- The part closes a drain in the floor of a flooded pool cleaner while the pump sucks, and lets the water out when the cleaner is lifted from the pool.
- Datum: centre of the drain, on the underside of the floor. The drain is 14 mm (x) by 34 mm (y); the floor is 2.8 mm thick.
- Two 3 mm holes for holding it lie at x = -11.5, y = ±10.
- It lies in a recess from x = -15.5 to 11 and y = -21 to 21, 3 mm deep.
- Above the floor there is 3.7 mm of room under a screen.
- Opening load: a head of about 50 mm of water. Suction acts the other way.
- Chlorine, salt and sun. It must go in without tools.
- Yearly need: 60,000.

A head of 50 mm on 14 x 34 mm gives only 0.23 N, so the flap must bend easily and still lie flat under suction. Silicone does both and stands chlorine and sun. It is pressed in a shut mould, because the fixing studs are part of it.

The plate is 1.2 mm thick and laps the drain by 3 mm on its free sides. It fills less than half of the recess's depth, so it stays clear of the pool floor. Two studs at the root hold it, and the rest hangs free and bends down.

Each stud is 3 mm across through the floor and then swells to 4.2 mm, so it stays once it is through. Its tip tapers to 2 mm to start it. With the taper alone it couldn't be pulled through by hand: the taper is 3 mm across only 1.1 mm from the tip, so it jams in the 2.8 mm floor with its tip still 1.7 mm below the upper face. Each tip therefore has a tail 2 mm across and 15 mm long, of which 13.3 mm then stands above the floor for fingers to pull. Once the flap is in, the tail is cut off at the tip with nippers, before the screen is welded on; the flap itself goes in without tools. The stud then ends 3 mm above the floor, 0.7 mm short of the screen. The same softness lets the studs strip out of plain holes in the mould.

CAD program (CadQuery, mm):

```python
"""Drain flap. Hangs under the floor by two pull-through studs"""

import cadquery as cq

WALL = 2.8
DRAIN = (14, 34)
DRAIN_FLAP_T = 1.2
DRAIN_STUD, DRAIN_STUD_AT = 3, (-11.5, 10)
DRAIN_TAIL = 15  # on each stud's tip, for the fingers; cut off at the tip once the flap is in

r = DRAIN_STUD / 2
stud = (
    cq.Workplane("XZ")
    .polyline([
        (0, 0),
        (r, 0),
        (r, WALL),
        (r + 0.6, WALL),
        (r + 0.6, WALL + 0.5),
        (r - 0.5, WALL + 3),
        (r - 0.5, WALL + 3 + DRAIN_TAIL),
        (0, WALL + 3 + DRAIN_TAIL),
    ])
    .close()
    .revolve(360, (0, 0, 0), (0, 1, 0))
)

flap = (
    cq.Workplane("XY")
    .box(10 + 14.8, DRAIN[1] + 2 * 3, DRAIN_FLAP_T, centered=(False, True, False))
    .translate((-14.8, 0, -DRAIN_FLAP_T))
    .edges("|Z")
    .fillet(4)
)
for side in (1, -1):
    flap = flap.union(stud.translate((DRAIN_STUD_AT[0], side * DRAIN_STUD_AT[1], 0)))

result = flap
```
